Design the tub that carries a tracked pool robot's units under water, shaded by covers; 30,000 a year. From the floor below the rear axle (x forward, z up), it takes 34 mm rear wheel sleeves at x 0, z 39, faces at y ±169.5; front bushings of 28 mm bore, 31.8 mm long, at x 341, z 70, from y ±168.6; and a 12 mm shaft bush on the right at x 301.5, z 84.4. Brushes sweep 52 mm round the rear axle and 39 mm round x 368, z 37.8. Screws join the shell at (184, ±133, 203), through 3 mm lugs of the rear housing, and (340, ±128, 226), rear housing at (15, ±117, 227.5), motor box at (200 and 302, ±38, 20.5), battery at (43 and -12, ±110, 177), filter well at (73 and 155, ±135, 17.5), the front brush's brackets at (355.5, ±146, 81) and (380.5, ±127, 81), and ballast at (220 and 290, 118, 30). Clips of the track covers, 8.3 x 12 mm, snap into both flanks at x 109.5, z 49 and x 234, z 60.3. The intake is 38 x 160 mm round x 110. Lifting pulls each front shell screw with 140 N.

Wheels, drive shaft and covers must stay in line with each other, so one moulding holds all their seats. ABS is tough, keeps its size in water, and is out of the sun here. The walls are 3.5 mm with 0.6 degrees of draft, and arches at z 95 and 81 clear the two brushes.

The front axle stubs are moulded on. They are hollowed from outside, so that no thick core sinks; a slide on each flank forms them and the sleeve seats.

The shell's towers are hollow too. At the top they measure 15.5 mm outside and 10.5 inside, or 102 mm², so 140 N gives 1.4 MPa in their walls. Their screw holes are slots of 5.8 x 6.6 mm, which take up scatter in the shell's bosses. Eight 8 mm holes in the floor let the tub flood and drain, and a grid in the slope behind the intake empties the rest as the robot is lifted.

The part in CadQuery (millimetres):

```python
"""Chassis."""

import math
import cadquery as cq

WHEELBASE, SMALL_R, LARGE_R = 341, 39, 70  # radii over the lugs, and heights of the axles
TRACK_IN = 171
MODULE = 2
PINION_TEETH = 12
RING_TEETH = 54
MESH = MODULE * (RING_TEETH - PINION_TEETH) / 2
PINION_ANGLE, BRUSH_ANGLE = 160, -50  # round the large wheel
PINION_X, PINION_Z = WHEELBASE + MESH * math.cos(math.radians(PINION_ANGLE)), LARGE_R + MESH * math.sin(math.radians(PINION_ANGLE))
BRUSH_X, BRUSH_Z = WHEELBASE + MESH * math.cos(math.radians(BRUSH_ANGLE)), LARGE_R + MESH * math.sin(math.radians(BRUSH_ANGLE))
COVER_POSTS = (110, 235)  # along the line of the axles
CLIP_W = 8.3
CLIP_HALF = 6
ARCH = [(207, 133), (358, 159, 16), (372, 132, 30), (378, 100)]  # lower edge of the shells over the track
PILOT = {2.9: 2.4, 4.2: 3.4, 4.8: 4}  # mouths of the drafted holes for thread-forming screws
TOWERS = [(184, 133, 203, 206), (340, 128, 226, 226)]  # x, y, top of the chassis tower, foot of the shell's boss
REAR_TOWER = (15, 117, 227.5)
FLOOR_Z, FLOOR_T, CHASSIS_HALF, CHEEK_IN, CHASSIS_TOP = 14, 3.5, 163.3, 159.6, 160
REAR_TUNNEL = [(-60, 95), (22, 95, 12), (54, 63, 12), (57.6, -20)]
FRONT_TUNNEL = [(324, -20), (327, 55, 10), (349, 81, 5), (420, 81)]
BRACKET_SCREWS = [(355.5, 146), (380.5, 127)]
BRACKET_PEGS = [(357, 127), (379, 146)]
PEG = 4
STUB = 28
HUB_W = 29
SLEEVE = 34
SLEEVE_FACE = 169.5
SHAFT_BUSH = 12
INTAKE = (91, 129, 80)  # rear x, front x, half width
WELL = (60.4, 173.3, 129)
BASKET = (66, 162, 122)
BASKET_X = (BASKET[0] + BASKET[1]) / 2
WELL_SCREWS = [(73, 135), (155, 135)]
BASKET_HIGH = 222
DOOR_Z = 31
SPRING_AT, BASKET_SPRING = (BASKET_X, 100), (13.6, 0.7)
STRIP_X = (84, 136)
PLUG_Y = (-110, -55, 0, 55, 110)
PLUG = 4
FLOOR_DRAINS, FLOOR_DRAIN = [(68, 150), (186, 108), (312, 108), (250, 58)], 8
DRAIN_PLUGS, DRAIN_U = (-75, -25, 25, 75), 10
BALLAST_AT = (255, 118)
BALLAST_PITCH = 70
BALLAST_Z = 30
BOX_LEGS = [(200, 38), (302, 38)]
BATTERY_LOW = 100
BATTERY_TOP = 180
BATTERY_EARS = [(43, 110), (-12, 110)]
RIGHT, LEFT = -1, 1
SIDES = (RIGHT, LEFT)
SIDE_VIEW = cq.Location(cq.Plane.XZ())  # sketches are (x, z); depth runs along -y
FAR = 600


def tan(degrees):
    return math.tan(math.radians(degrees))


def polar(r, degrees):
    return r * math.cos(math.radians(degrees)), r * math.sin(math.radians(degrees))


def height(line, x):
    """The height of a line of (x, z) points at x."""
    a, b = next((a, b) for a, b in zip(line, line[1:]) if x <= b[0])
    return a[1] + (b[1] - a[1]) * (x - a[0]) / (b[0] - a[0])


def outline(points, inset=0.0, z=0.0):
    """A closed outline through (u, v) or (u, v, corner radius), moved inward by inset."""
    spots = [cq.Vector(p[0], p[1], z) for p in points]
    hand = math.copysign(1, sum(a.x * b.y - b.x * a.y for a, b in zip(spots, spots[1:] + spots[:1])))
    corners = []
    for k, p in enumerate(points):
        a, b = (spots[k] - spots[k - 1]).normalized(), (spots[(k + 1) % len(spots)] - spots[k]).normalized()
        turn = math.atan2(a.cross(b).z, a.dot(b))
        inward = cq.Vector(-a.y - b.y, a.x + b.x, 0).normalized() * hand
        tip, convex = spots[k] + inward * (inset / math.cos(turn / 2)), math.copysign(1, turn * hand)
        r = max(p[2] - inset * convex, 0.3) if len(p) > 2 and p[2] else 0
        run = r * math.tan(abs(turn) / 2)
        corners.append((tip - a * run, tip + inward * (convex * r * (1 / math.cos(turn / 2) - 1)), tip + b * run, r))
    edges = []
    for (start, mid, end, r), after in zip(corners, corners[1:] + corners[:1]):
        if r:
            edges.append(cq.Edge.makeThreePointArc(start, mid, end))
        if (after[0] - end).Length > 1e-6:
            edges.append(cq.Edge.makeLine(end, after[0]))
    return cq.Wire.assembleEdges(edges)


def rect(u0, u1, v0, v1, r=0):
    return [(u0, v0, r), (u1, v0, r), (u1, v1, r), (u0, v1, r)]


def centred(u, v, w, h, r=0):
    return rect(u - w / 2, u + w / 2, v - h / 2, v + h / 2, r)


def both(half):
    """An outline that is symmetric about v = 0, from its half."""
    return [(p[0], -p[1], *p[2:]) for p in half if p[1]][::-1] + list(half)


def pairs(points):
    return [(p[0], side * p[1], *p[2:]) for p in points for side in SIDES]


def together(shapes):
    """Several shapes on one workplane, to be joined or cut at once."""
    return cq.Workplane().newObject([shape.val() for shape in shapes])


def put(shape, place):
    """The shape, moved to that place."""
    return cq.Workplane(obj=shape.val().moved(place))


def prism(points, z0, z1, draft=1.0, inset=0.0):
    """An outline at z0, drawn to z1 and narrowing on its way by the draft."""
    if not draft:
        return cq.Workplane(obj=cq.Solid.extrudeLinear(outline(points, inset, z0), [], cq.Vector(0, 0, z1 - z0)))
    return cq.Workplane(obj=cq.Solid.makeLoft([outline(points, inset, z0), outline(points, inset + abs(z1 - z0) * tan(draft), z1)], True))


def slab(profile, y0=-FAR, y1=FAR, inset=0.0):
    """A side profile of (x, z), drawn across from y0 to y1."""
    return put(prism(profile, -y0, -y1, 0, inset), SIDE_VIEW)


def below(line):
    """All that lies under a line of (x, z)."""
    return slab(line + [(line[-1][0], -FAR), (line[0][0], -FAR)])


def block(x0, x1, y0, y1, z0, z1):
    return cq.Workplane().box(abs(x1 - x0), abs(y1 - y0), abs(z1 - z0), centered=False).translate((min(x0, x1), min(y0, y1), min(z0, z1)))


def turned(profile, u=0.0, v=0.0):
    """A profile of (radius, z) revolved about the vertical through (u, v)."""
    return cq.Workplane("XZ").polyline(profile).close().revolve(360, (0, 0, 0), (0, 1, 0)).translate((u, v, 0))


def pin(u, v, d, z0, z1, draft=0.6):
    """A round of diameter d at z0, narrowing toward z1 by the draft."""
    return turned([(0, z0), (d / 2, z0), (d / 2 - abs(z1 - z0) * tan(draft), z1), (0, z1)], u, v)


def boss(u, v, screw, root, tip):
    """A drafted boss for a thread-forming screw."""
    return pin(u, v, 2.1 * screw + 2 * abs(tip - root) * tan(0.6), root, tip)


def pilot(u, v, screw, mouth, floor):
    return pin(u, v, PILOT[screw], mouth, floor)


def clear(u, v, screw, z0, z1):
    return pin(u, v, screw + 0.6, z0, z1, 0)


RISE = math.degrees(math.atan2(LARGE_R - SMALL_R, WHEELBASE))  # slope of the line of the axles, in degrees


def bush_seat(outside, length):
    return turned([(0, 0), (outside / 2 + 0.13, 0), (outside / 2 + 0.02, -length), (0, -length)]).union(block(0, outside / 2 + 4, -1.5, 1.5, -3, 0))


def flank(side, x, y, z, angle=0.0):
    """A place on one side with z outward, turned by angle as seen from the right."""
    return cq.Location(cq.Plane((x, side * y, z), (1, 0, 0), (0, side, 0))) * cq.Location((0, 0, 0), (0, 0, 1), -side * angle)


def chassis_body(t=0.0):
    return prism(both([(-29, 0, 900), (-24, CHASSIS_HALF, 33), (384, CHASSIS_HALF, 18), (397, 0, 450)]), CHASSIS_TOP + t, FLOOR_Z + t, 0.6, t)


def tunnels(t=0.0):
    """The arches over the two brushes, grown by t."""
    return together([slab([*REAR_TUNNEL, (-60, -20)], inset=-t), slab([*FRONT_TUNNEL, (420, -20)], inset=-t)])


def chassis_room(t):
    return chassis_body(t).cut(tunnels(t))


def tower(x, y, foot, top):
    """A hollow tower with a screw's seat at its top: the solid, and its core."""
    return pin(x, y, 15.5 + 2 * (top - foot) * tan(0.6), foot, top), pin(x, y, 10.5 + 2 * (top - foot + 20) * tan(0.6), foot - 20, top - 3)


def post(x, y, foot, top):
    """A hollow post that ends in a screw boss: the solid, and its core."""
    wide = 6.5 + (top - foot) * tan(0.6)
    return (turned([(0, foot), (wide, foot), (6.5, top - 17), (4.6, top - 14), (4.4, top), (0, top)], x, y).cut(pilot(x, y, 4.2, top, top - 14)),
            turned([(0, foot - 20), (wide - 2.2, foot - 20), (4, top - 18), (2.5, top - 16.5), (0, top - 16.5)], x, y))


def chassis_towers():
    return ([tower(x, y, FLOOR_Z + 1 if x < 300 else 52, top) for x, y, top, _ in pairs(TOWERS)]
            + [post(x, y, 90, top) for x, y, top in pairs([REAR_TOWER])] + [post(x, y, 90 if x < 0 else 68, BATTERY_TOP - 3) for x, y in pairs(BATTERY_EARS)])


def cradle(x, y, d, z, way=0):
    """A chamfered seat for a boss of diameter d that stands at z; with a way, only its half toward that side."""
    ring = turned([(d / 2 + 0.15, z - 1), (d / 2 + 2.1, z - 1), (d / 2 + 2.1, z + 2.5), (d / 2 + 1, z + 2.5), (d / 2 + 0.15, z + 1.5)], x, y)
    return ring.intersect(block(x - d, x + d, y, y + math.copysign(d, way), z - 1, z + 3)) if way else ring


def cover_posts():
    return [(x, SMALL_R + z) for x, z in (polar(along, RISE) for along in COVER_POSTS)]


def drain_plane():
    """The outside of the sloping wall behind the basket: u runs down the slope, the normal into the tub."""
    (x0, z0, _), (x1, z1, _) = REAR_TUNNEL[1:3]
    return cq.Plane((x0, 0, z0), (x1 - x0, 0, z1 - z0), (z0 - z1, 0, x1 - x0))


def flank_holes(side):
    """Holes for the clips of the track cover and, on the right, the seat of the drive shaft's bush."""
    holes = [put(prism(centred(0, 0, CLIP_W + 0.6, 2 * CLIP_HALF + 0.4), 1, -8, 0.6), flank(side, x, CHASSIS_HALF, z, RISE)) for x, z in cover_posts()]
    return holes + [put(bush_seat(SHAFT_BUSH, 12), shaft_bush_place())] * (side == RIGHT)


def shaft_bush_place():
    return flank(RIGHT, PINION_X, SLEEVE_FACE, PINION_Z, 90)


def intake_slot():
    x0, x1, half = INTAKE
    return prism(rect(x0, x1, -half, half, 3), FLOOR_Z - 1, DOOR_Z, 1, -0.3)


def chassis_rim():
    return [(-90, 106), (100, 106), (207, 130), (209, height(ARCH, 209) - 0.6), *[(p[0] - 0.4, p[1] - 0.6, *p[2:]) for p in ARCH[1:]], (460, ARCH[-1][1] - 0.6)]


def make_chassis():
    roof, deck = FRONT_TUNNEL[-1][1], FLOOR_Z + FLOOR_T
    outside = CHASSIS_HALF - 0.3
    under = cq.Workplane(origin=(0, 0, FLOOR_Z - 1))
    towers = chassis_towers()
    tub = chassis_body().intersect(below(chassis_rim())).cut(chassis_room(FLOOR_T))
    tub = tub.union(together([solid for solid, _ in towers]))
    tub = tub.union(together([boss(x, y, 4.2, roof + 1, roof + 14) for x, y in pairs(BRACKET_SCREWS)]))
    tub = tub.cut(tunnels())
    for side in SIDES:  # cheeks that carry the wheels and keep the brush bushes in
        cheeks = [slab([(58, FLOOR_Z + 0.5), (56, 66), (26, 96), (22, 80), (6, 63), (-22, 61, 20), (-22, 17, 20)], side * 158, side * outside),
                  slab([(323, BRUSH_Z + 8.4), (BRUSH_X + 8, BRUSH_Z + 8.4, 4), (BRUSH_X + 12, roof + 2), (323, roof + 2)], side * 158, side * outside)]
        tub = tub.union(together([cheek.cut(prism(rect(-90, 430, -CHEEK_IN, CHEEK_IN), 0, 100, 0.6)) for cheek in cheeks]))
        small, large = flank(side, 0, SLEEVE_FACE, SMALL_R, 90), flank(side, WHEELBASE, TRACK_IN, LARGE_R)
        tub = tub.union(put(pin(0, 0, SLEEVE + 5.6, -7, 0), small)).cut(put(bush_seat(SLEEVE, 12), small))
        end = HUB_W + 0.4
        tub = tub.union(put(turned([(0, -9), (STUB / 2 + 1.2, -9), (STUB / 2 + 1.1, -2.4), (STUB / 2 + 0.08, -2.4), (STUB / 2 - 0.28, end), (0, end)]), large))
        tub = tub.cut(put(turned([(5.4, -8), (STUB / 2 - 3.1, -8), (STUB / 2 - 2.7, end), (5, end)]), large))
        tub = tub.cut(together([put(s, large) for s in (pilot(0, 0, 4.8, end, -8), block(7, 16, -1.5, 1.5, end - 3, end), block(-7, -16, -1.5, 1.5, end - 3, end))]))
    tub = tub.union(put(pin(0, 0, SHAFT_BUSH + 5.6, -8, 0), shaft_bush_place()))
    tub = tub.cut(together([hole for side in SIDES for hole in flank_holes(side)]))
    x0, x1, half = INTAKE
    tub = tub.union(prism(rect(x0, x1, -half, half, 3), deck - 1, DOOR_Z, 1, -2.8)).cut(intake_slot())
    tub = tub.union(together([pin(x, y, BASKET_SPRING[0] - 2 * BASKET_SPRING[1] + 0.4, deck - 1, deck + 6) for x, y in pairs([SPRING_AT])]))
    tub = tub.cut(together([pin(x, y, 7, deck + 7, deck) for x, y in pairs([SPRING_AT])]))
    room = 0.25 - (BASKET_HIGH - deck + 1) * tan(0.6)  # guides of the basket
    tub = tub.union(together([prism(centred(x, y, 2.6, 6), deck - 1, 56, 0.6) for x, y in pairs([(BASKET[0] + 9.5, BASKET[2] + room + 3), (BASKET[1] - 9.5, BASKET[2] + room + 3)])]))
    tub = tub.union(together([prism(centred(x, y, 5, 2.6), deck - 1, 56, 0.6) for x, y in pairs([(BASKET[0] - room - 2.5, BASKET[2] - 10), (BASKET[1] + room + 2.5, BASKET[2] - 10)])]))
    tub = tub.union(together([prism(rect(x, 323, y - 1, y + 1), deck - 1, deck + 6, 1) for x, y in pairs([(196, 139), (179, 72), (179, 92)])]))  # floor ribs
    tub = tub.union(prism(centred(WELL[1] - 2.2, 0, 2.2, 200), deck - 1, deck + 6, 1))  # backs the foot of the filter well against the suction
    tub = tub.cut(together([clear(x, y, 4.2, FLOOR_Z - 1, deck + 1) for x, y in pairs(WELL_SCREWS)]))
    tub = tub.union(together([prism(centred(x, y, 14, 2.4), REAR_TUNNEL[0][1] + 1, BATTERY_LOW, 0) for x, y in pairs([(-6, 60)])]))  # the battery box rests on these
    tub = tub.union(together([pin(x, y, 15, deck - 1, deck + 3) for x, y in pairs(BOX_LEGS)]))
    tub = tub.union(together([cradle(x, y, 8.8, deck + 3, RIGHT) for x, y in pairs(BOX_LEGS)] + [cradle(x, -y, 9.1, deck, RIGHT) for x, y in WELL_SCREWS]))  # pilots of motor box and filter well
    x, y, top, _ = TOWERS[1]  # pilots of the shell: a round seat on the right, and on the left one that is open across
    tub = tub.union(together([cradle(x, -y, 10, top), cradle(x, y, 10, top).cut(prism(centred(x, y, 10.3, 20), top, top + 3, -1))]))
    tub = tub.cut(under.pushPoints(pairs(FLOOR_DRAINS)).circle(FLOOR_DRAIN / 2).extrude(FLOOR_T + 2))  # they flood and drain the tub outside the filter well
    tub = tub.cut(together([s for x, y in pairs(BOX_LEGS) for s in (pin(x, y, 9.6, FLOOR_Z - 1, deck), clear(x, y, 4.2, FLOOR_Z, deck + 4))]))
    tub = tub.union(together([boss(x, y, 4.2, deck - 1, BALLAST_Z) for x, y in ballast_screws()]))
    tub = tub.cut(together([pilot(x, y, 4.2, BALLAST_Z, deck - 0.5) for x, y in ballast_screws()]))
    tub = tub.cut(together([pilot(x, y, 4.2, roof - 1, roof + 12) for x, y in pairs(BRACKET_SCREWS)]))
    for side in SIDES:  # a hole and a slot for the pegs of each bracket
        near, far = (cq.Vector(x, side * y, roof) for x, y in BRACKET_PEGS)
        slot = put(prism(centred(0, 0, PEG + 1, PEG + 0.1, 1.5), -1, FLOOR_T + 1, 0), cq.Location(cq.Plane(far, far - near, (0, 0, 1))))
        tub = tub.cut(together([pin(near.x, near.y, PEG + 0.1, roof - 1, roof + FLOOR_T + 1, 0), slot]))
    tub = tub.cut(together([core for _, core in towers]))
    tub = tub.cut(together([prism(centred(x, y, 5.8, 6.6, 2.8), top - 4, top + 1, 0) for x, y, top, _ in pairs(TOWERS)]))  # slots take up the scatter of the shell's bosses
    tub = tub.cut(under.pushPoints([(x, y) for x in STRIP_X for y in PLUG_Y]).circle((PLUG + 0.2) / 2).extrude(FLOOR_T + 2))
    tub = tub.cut(together([prism(centred(43, y, 13, 13, 1), 60, 95, 0) for y in range(-80, 81, 16)]))  # drain grid
    drain_x = drain_plane().toWorldCoords((DRAIN_U, 0, FLOOR_T / 2)).x
    tub = tub.cut(together([prism(centred(drain_x, y, 5.2, PLUG + 0.2, 2), 80, 99, 0) for y in DRAIN_PLUGS]))
    tub = tub.union(together([prism(rect(-29.6 + abs(y) * 0.03, -26.6 + abs(y) * 0.03, y - 1.1, y + 1.1), 106, 90, 0.6) for y in range(-84, 85, 4)]))  # ribbed skirt behind the rear vent
    return tub.union(prism(both([(-28.2, 0), (-25.7, 86), (-23.5, 86), (-26, 0)]), 96, 90, 0.6))


def ballast_screws():
    return [(BALLAST_AT[0] + way * BALLAST_PITCH / 2, BALLAST_AT[1]) for way in SIDES]


result = make_chassis()
```
